- Column that hangs inside an imaging hood and guides a camera up and down.
- All heights are below the seat at its top, which lies 2 mm deep in a slot in a horizontal plate. Two M5 screws come down through the plate, 20 apart.
- Rail: 12 wide, 100 long, its middle at 77. Four M3 screws, 25 apart, go in from the front.
- Guide block on the rail: 27 wide, 45.4 long. It must be stopped 25 above and 27 below the rail's middle, by M4 screws with 7 mm heads on spacers.
- The moving load is 13 N, about 60 mm in front of the column. The drive can push 90 N, 39 mm in front of the column's face and 40 mm to one side of its middle, against a stop.
- The rail must stay straight and upright.
- Dark, indoors, with some dust. 12 a year.

Straightness matters more here than strength. The 90 N push makes 4 N m forwards and 3.6 N m sideways about the column's middle, and a section of 36 × 12 mm sees only about 6 MPa.

I mill the column from 6061 in one main set-up: outline, rail seat and the threads in the face together, so the rail is true to the edges. The two M5 threads in the top end take a second set-up. The seat is a groove 12.1 mm wide and 1 mm deep over the full length, and the rail is set against it without a gauge. Under it 11 mm of metal remains for the M3 threads.

The column is 136 mm long, which covers the rail's end at 127 mm and leaves metal round the lower stop. The stops are M4 threads 10.5 mm to one side of the middle, at 25.8 and 130.2 mm; there the heads clear the rail and still meet the guide block. The top end has two M5 threads, 12 mm deep, and the 12 mm thickness gives them enough wall.

The part in CadQuery (millimetres):

```python
"""Camera bracket. The column of the lift. It hangs from its origin, with the rail's seat in its face. Y is up, from the seat at its top; HEIGHT and the names in _Z count up from the desk."""

import math
import cadquery as cq

HEIGHT = 750
SHEET = 2
CEILING_Z = HEIGHT - SHEET
STIFFENER = (30, 15, 3)
PITCH = {3: 0.5, 4: 0.7, 5: 0.8, 6: 1, 6.35: 1.27}
CAMERA_TRAVEL, OVERRUN, SEAT_DEEP, SEAT_PLAY, REBATE = 25, 2, 1, 0.1, 2
LIFT_ENDS = (-CAMERA_TRAVEL - OVERRUN, CAMERA_TRAVEL)  # the home switch trips before the upper stop; the lower one lies beyond the working stroke
RAIL = (12, 100, 8)
RAIL_Z = 635
RAIL_PITCH = 25
GUIDE = (27, 45.4, 10)
BRACKET = (36, 136, 12)
BRACKET_R = 0.5
BRACKET_SCREW_X = 10
BRACKET_THREAD = 12
LIFT_STOP_X = -10.5
LIFT_STOP_HEAD = 7
BRACKET_HEAD = (100, 146, 8)

BRACKET_HEAD_Z = CEILING_Z - STIFFENER[0] - BRACKET_HEAD[2]
RAIL_HOLES = [(0, (k - 1.5) * RAIL_PITCH) for k in range(4)]
RAIL_SCREWS = [(x, RAIL_Z - BRACKET_HEAD_Z - REBATE + y) for x, y in RAIL_HOLES]
LIFT_STOPS = [(LIFT_STOP_X, RAIL_Z - BRACKET_HEAD_Z - REBATE + end + math.copysign(GUIDE[1] + LIFT_STOP_HEAD, end) / 2) for end in LIFT_ENDS]
BRACKET_ENDS = [(side * BRACKET_SCREW_X, 0, -BRACKET[2] / 2) for side in (-1, 1)]


def tap_sizes(d, deep):
    """Core diameter and drilled depth of a blind tapped hole."""
    return round(d - PITCH[d], 1), deep + 3 * PITCH[d]


def blind(d, deep, mouth=None):
    """A drilled hole down Y from the origin, wider at its mouth (diameter, depth) if given."""
    top = [(mouth[0] / 2, 0), (mouth[0] / 2, -mouth[1]), (d / 2, -mouth[1])] if mouth else [(d / 2, 0)]
    profile = [(0, 0), *top, (d / 2, -deep), (0, -deep - d / 2 / math.tan(math.radians(59)))]
    return cq.Workplane("XY").polyline(profile).close().revolve(360, (0, 0, 0), (0, 1, 0))


def tapped(d, deep):
    return blind(*tap_sizes(d, deep), mouth=(d, deep))


wide, high, thick = BRACKET
seat = cq.Workplane("XY").rect(RAIL[0] + SEAT_PLAY, 2 * high).extrude(-SEAT_DEEP)
piece = (
    cq.Workplane("XY")
    .pushPoints([(0, -high / 2)])
    .rect(wide, high)
    .extrude(-thick)
    .edges("|Z")
    .fillet(BRACKET_R)
    .cut(seat)
)
for d, places in ((3, RAIL_SCREWS), (4, LIFT_STOPS)):
    piece = piece.pushPoints(places).hole(d)
for end in BRACKET_ENDS:
    piece = piece.cut(tapped(5, BRACKET_THREAD).translate(end))

result = piece
```
